The tail of a robot mower rolls on two free-swivelling casters. This part joins a caster's wheel to its swivel. Datum: the swivel axis, with heights from the ground.

- Swivel: two plain bushes for an 8 mm shaft, outer faces at 92 and 125 mm. Endless rotation.
- Lifted from the ground, the caster drops 4 mm until a washer on the shaft's top end meets the upper bush. An M3 screw in that end holds washer and magnet.
- A thrust collar, 3 mm thick, sits on the shaft under the lower bush.
- Wheel: 70 mm diameter, 40 mm wide, centred sideways on the swivel axis, trailing it by 22 mm, axle at 35 mm. Two bearings of 8 mm bore, outer faces 28 mm apart; a second collar lies before the first, and a push-on washer follows the last.
- Worst load: 200 N upward at the wheel.
- Wet grass and soil, no care. 100,000 a year.

Bushes and bearings both take an 8 mm shaft, so one 8 mm rod can be stem, arm and axle. A fork would need joints and would hold grass on both sides of the wheel. Drawn stainless 304 needs no coating that the bushes could wear through.

Three right-angle bends of 10 mm radius lead the rod sideways at height 79, down beside the wheel, and back through its hub. The leg stands 34 mm to the side, which leaves 10 mm between rod and wheel. The rod passes over the tyre with 10 mm to spare too.

The worst section is the top of the leg, up to √(34² + 22²) = 40.5 mm from the load. The section modulus is 50 mm³, so 200 N gives 161 MPa, under the 215 MPa yield of even soft 304.

The stem ends at 129 mm, 4 mm over the upper bush, which sets the drop. Its end is tapped M3, 8 mm deep. The axle runs 4 mm past the last bearing for the push-on washer.

The model, in CadQuery:

```python
"""Caster arm. One bent rod is stem, arm and axle."""

import cadquery as cq

CASTER_TRAIL = 22
CASTER_R = 35
CASTER_ROD, CASTER_BEND, CASTER_REACH, CASTER_RUN_Z = 8, 10, 34, 79
CASTER_AXLE_END, CASTER_DROP = -18, 4
SOCKET_TOP_Z = 124
CASTER_STEM_TOP = SOCKET_TOP_Z + 1 + CASTER_DROP
STEM_THREAD_D, STEM_THREAD_DEPTH, STEM_DRILL_DEPTH = 3, 8, 11


def turned(profile):
    """The body that a profile of (radius, z) sweeps about z."""
    return cq.Workplane("XZ").polyline(profile).close().revolve(360, (0, 0), (0, 1))


def caster_corners():
    """The rod's way from the top of its stem to the end of its axle."""
    return [(0, 0, CASTER_STEM_TOP), (0, 0, CASTER_RUN_Z), (CASTER_REACH, 0, CASTER_RUN_Z), (CASTER_REACH, CASTER_TRAIL, CASTER_R),
        (CASTER_AXLE_END, CASTER_TRAIL, CASTER_R)]


way = cq.Wire.makePolygon([cq.Vector(*p) for p in caster_corners()]).fillet(CASTER_BEND)
arm = (
    cq.Workplane("XY", origin=(0, 0, CASTER_STEM_TOP))
    .circle(CASTER_ROD / 2)
    .sweep(way)
    .faces("%PLANE")
    .edges()
    .chamfer(0.5)
)
# tapped for the screw that holds stop washer and lift magnet
floor = CASTER_STEM_TOP - STEM_DRILL_DEPTH
thread_end = CASTER_STEM_TOP - STEM_THREAD_DEPTH
arm = arm.cut(
    turned([(0, floor), (1.25, floor + 0.75), (1.25, thread_end), (STEM_THREAD_D / 2, thread_end),
        (STEM_THREAD_D / 2, CASTER_STEM_TOP), (0, CASTER_STEM_TOP)])
)

result = arm
```
